- Carries a robot's main switch, charge socket and brake release knob at its back. 60 a year.
- Datum: body axis, and the underside of the deck that it hangs from. The deck has M4 threads at x = ±33, 200 and 222 mm behind the axis.
- The three units need 22.5 mm holes at a 50 mm pitch, 37 mm below the deck, in a flat face 240 mm behind the axis. Their nuts are 27 mm across flats.
- Users reach them through a window in the outer skirt, 144 x 48 mm with 12 mm corners, centred on the units. Nothing else inside may show.
- The skirt's inside is 260 mm from the axis there, and narrows upwards by 2 mm in 14. The skirt is fitted from 14 mm below, with the units in place.
- Hand loads: about 100 N, push or pull.

The panel must join a flat face, a shelf and a collar that follows a curved skirt. At 60 a year I sinter that as one piece in black PA12, with no tool and no joints.

The face is 4 mm thick. Round it stands a 2.5 mm rim, its inside the same size as the window, so that a user sees only a clean recess. The rim follows the skirt and stops 2.5 mm short of it. The skirt comes in 14 mm low, where it stands up to 2 mm closer, and still passes.

An 80 mm wide shelf, 4 mm thick, lies under the deck on four screws. A pull on the knob tries to bend the corner between shelf and face, so two 3 mm ribs brace it. They stand at x = ±25, between the units, clear of their nuts.

CAD program (FreeCAD, mm):

```python
"""Service panel. The origin is on the body axis at ground level; the deck's underside is at z = 409, and the robot's back is towards -Y."""

import math
import FreeCAD as App
import Part
from FreeCAD import Vector

WALL = 3
BELLY_R, BELLY_Z, BELLY_ARC = 275, 170, 1700
ROLL_Z = 71
WAIST_Z = 454
SERVICE_Y = 240
SERVICE_Z = 372
SERVICE_PITCH = 50
SERVICE_HOLE_D = 22.5
SERVICE_WINDOW, SERVICE_T, SERVICE_GAP, SERVICE_SHELF = (144, 48, 12), 4, 2.5, (40, 192)  # the rear skirt only has a window for them
SERVICE_SCREWS = [(x, -y) for x in (-33, 33) for y in (200, 222)]
BASE_Z = 50
BASE_T = 5
POST_L = 354
FLOOR = BASE_Z + BASE_T
DECK_Z = FLOOR + POST_L
CLEAR = {2: 2.4, 2.5: 2.9, 3: 3.4, 4: 4.5, 5: 5.5, 6: 6.6}
X, Y, Z = Vector(1, 0, 0), Vector(0, 1, 0), Vector(0, 0, 1)


def lean(z):
    """How far the body's wall leans in at height z, in radians."""
    return math.asin((z - BELLY_Z) / BELLY_ARC)


def egg(z, inset=0):
    """The point of the body's outside at z, or the point that lies inset under it, in the YZ plane."""
    a = lean(z)
    r = BELLY_R - BELLY_ARC * (1 - math.cos(a))
    return Vector(0, r - inset * math.cos(a), z - inset * math.sin(a))


def flank(z0, z1, inset):
    curve = Part.BSplineCurve()
    start, end = [Vector(0, -math.sin(lean(z)), math.cos(lean(z))) for z in (z0, z1)]
    curve.interpolate(
        Points=[egg(z0 + (z1 - z0) * i / 6, inset) for i in range(7)],
        InitialTangent=start,
        FinalTangent=end,
    )
    return curve.toShape()


def lower_body(inset):
    """The lower tier's belly as a solid, with its seam at +Y, away from the panel."""
    z0, z1 = ROLL_Z, WAIST_Z - 4.5 - 0.3 * inset
    low, high = egg(z0, inset), egg(z1, inset)
    ends = Part.makePolygon([high, Vector(0, 0, high.z), Vector(0, 0, low.z), low])
    outline = Part.Wire([flank(z0, z1, inset)] + ends.Edges)
    return Part.Face(outline).revolve(Vector(0, 0, 0), Z, 360)


def service_window(depth, extra=0, y=SERVICE_Y):
    """The window's rounded outline as a solid that runs depth outwards from -y."""
    width, height = SERVICE_WINDOW[0] + 2 * extra, SERVICE_WINDOW[1] + 2 * extra
    window = Part.makeBox(width, depth, height, Vector(-width / 2, -y - depth, SERVICE_Z - height / 2))
    corners = [e for e in window.Edges if abs(e.tangentAt(e.FirstParameter).y) > 0.9]
    return window.makeFillet(SERVICE_WINDOW[2] + extra, corners)


def block(x0, x1, y0, y1, z0, z1):
    return Part.makeBox(x1 - x0, y1 - y0, z1 - z0, Vector(x0, y0, z0))


back, (half, reach), rim, rib = SERVICE_Y - SERVICE_T, SERVICE_SHELF, 2.5, 3

panel = service_window(40, rim, back)
parts = [
    block(-half, half, -SERVICE_Y, -back, SERVICE_Z, DECK_Z),
    block(-half, half, -back, -reach, DECK_Z - SERVICE_T, DECK_Z),
]
for x in (SERVICE_PITCH / 2, -SERVICE_PITCH / 2):
    corners = [(-back, DECK_Z), (-back, SERVICE_Z - 10), (-reach, DECK_Z - SERVICE_T), (-reach, DECK_Z)]
    points = [Vector(x - rib / 2, y, z) for y, z in corners]
    parts.append(Part.Face(Part.makePolygon(points + points[:1])).extrude(X * rib))
panel = panel.multiFuse(parts).removeSplitter()

panel = panel.cut(service_window(40))
panel = panel.common(lower_body(WALL).translated(Vector(0, SERVICE_GAP, 0)))

holes = [
    Part.makeCylinder(SERVICE_HOLE_D / 2, SERVICE_T, Vector(s * SERVICE_PITCH, -SERVICE_Y, SERVICE_Z), Y)
    for s in (1, -1, 0)
]
holes += [
    Part.makeCylinder(CLEAR[4] / 2, SERVICE_T, Vector(x, y, DECK_Z - SERVICE_T), Z)
    for x, y in SERVICE_SCREWS
]
for hole in holes:
    panel = panel.cut(hole)

result = panel.removeSplitter()
Part.show(result)
```
